In a robot's joint drive, the inner ring of the output bearing has to be clamped between a shoulder on the output flange and the link that the drive moves. This part passes the clamp force from link to ring. Taking the case's front face as zero, the ring's face lies 1.2 mm inside, the flange's end 2.4 mm outside and the link's flat face 2.5 mm outside. The flange's journal is 30 mm in diameter. The ring's flat face runs from 30.4 to 35.2 mm in diameter, and the fixed case around it has a 38 mm opening. Six M3 screws pull the link in; allow 2 kN each. The part turns with the output, indoors. 1,800 are needed a year.

The clamp force must go through the bearing ring and not straight into the flange, so the collar has to stand proud of the flange. From the ring at −1.2 mm to the link at 2.5 mm it is 3.7 mm long, which leaves 0.1 mm between link and flange.

I bore it to 30.1 mm, so that it slips over the journal without locating on it. An outside of 33 mm stays on the rotating ring and leaves 2.5 mm to the case all round. It bears on the ring between 30.4 and 33 mm, about 130 mm². At 12 kN that is 93 MPa, which 6061-T6 takes.

It is a plain ring, so I turn and bore it on the end of a tube and part it off. Tube leaves little to bore away. It is anodised afterwards.

The model, in FreeCAD:

```python
"""Leg output collar."""

import FreeCAD as App
import Part
from FreeCAD import Vector

STAND = 2.5  # of the output over the front face
JOURNAL = 30  # bore of the output bearing
LIP = 1.2
SHOULDER = 3


def disc(d, z0, z1):
    return Part.makeCylinder(d / 2, abs(z1 - z0), Vector(0, 0, min(z0, z1)))


def make_ring(bore, outside, z0, z1):
    return disc(outside, z0, z1).cut(disc(bore, z0, z1))


result = make_ring(JOURNAL + 0.1, JOURNAL + SHOULDER, -LIP, STAND)
Part.show(result)
```
